We need the piece that holds the lower end of a rubber mount on a vibrating compactor plate. Take the centre of the mount's lower face as datum. That face is 60 mm across, and its axis leans 47 degrees from upright, outward at the top. An M12 stud stands 30 mm out of it and takes a lock nut 14.5 mm high. The plate's steel lip lies below, rising outward at 32 degrees; its upper surface passes 84 mm from the datum, measured square to the lip. The mount pushes and pulls with up to 350 N, and the whole piece shakes with the plate by 1.5 mm either way at 70 Hz, in wet grit. Four go on each machine, so 8,000 a year.

The mount's face slopes down toward the lip and meets it at 79 degrees, so a straight flat reaches from one to the other without a bend. I saw it from 65 x 12 mm mild steel bar, with one end cut 11 degrees off square so that the foot lies flat on the lip for welding. It is then powder coated.

The 65 mm width backs the whole 60 mm mount, and the free end runs 32 mm past the hole for the same reason. The hole is 13.5 mm for the M12 stud. With 12 mm of steel and the 14.5 mm nut, the 30 mm stud still shows two threads.

The foot is about 84 mm from the hole. The mount's 350 N gives 29 N m there. The bracket's own shaking gives roughly 17 the other way, because the rubber pushes back whichever way the plate moves, while the bracket's mass tries to carry on. That leaves about 12 N m. Over a section modulus of 65 x 12²/6 = 1,560 mm³ that is about 8 MPa either way. Even the rubber's 29 N m alone would give only 19 MPa either way, a swing of 38, and the toe of a fillet weld bears a swing of about 40 MPa for many millions of loads. So the stress is low enough for a weld that is loaded 70 times a second.

The model, in CadQuery:

```python
"""Mount bracket.

The origin is the centre of the mount's lower face. The mount's axis, which leans
47 degrees on the machine, is drawn upright here as z; x runs down toward the lip.
"""

import math
import cadquery as cq


def sin(angle): return math.sin(math.radians(angle))


def cos(angle): return math.cos(math.radians(angle))


def tan(angle): return math.tan(math.radians(angle))


M12_CLEAR = 13.5
PLATE_T = 8
SOLE_L = 444
LIP_ANGLE = 32
BRACKET_W, BRACKET_T, BRACKET_END = 65, 12, 32
DECK_Z = 215
DECK_L = 387
DECK_T = 5
SLOPE = 47
MOUNT_AT = 96
MOUNT_H = 55
BRACKET_FACE = DECK_T + MOUNT_H
BRACKET_MITRE = 90 - SLOPE - LIP_ANGLE

# middle of the bracket's thickness on the mount's axis, as placed on the machine:
# x outward from the middle of the plate, z up from the plate's underside
BRACKET_MID = BRACKET_FACE + BRACKET_T / 2
MID_X = DECK_L / 2 + MOUNT_AT * cos(SLOPE) - BRACKET_MID * sin(SLOPE)
MID_Z = DECK_Z - MOUNT_AT * sin(SLOPE) - BRACKET_MID * cos(SLOPE)
# its height square to the top of the lip
LIP_DISTANCE = (MID_Z - PLATE_T / cos(LIP_ANGLE)) * cos(LIP_ANGLE) - (MID_X - SOLE_L / 2) * sin(LIP_ANGLE)
BRACKET_L = LIP_DISTANCE / cos(BRACKET_MITRE)

lean = BRACKET_T / 2 * tan(BRACKET_MITRE)  # its foot lies flat on the lip
bracket = (
    cq.Workplane("XZ")
    .polyline([
        (-BRACKET_END, 0),
        (-BRACKET_END, -BRACKET_T),
        (BRACKET_L - lean, -BRACKET_T),
        (BRACKET_L + lean, 0),
    ])
    .close()
    .extrude(BRACKET_W / 2, both=True)
    .faces(">Z")
    .workplane(origin=(0, 0, 0))
    .hole(M12_CLEAR)
)

result = bracket
```
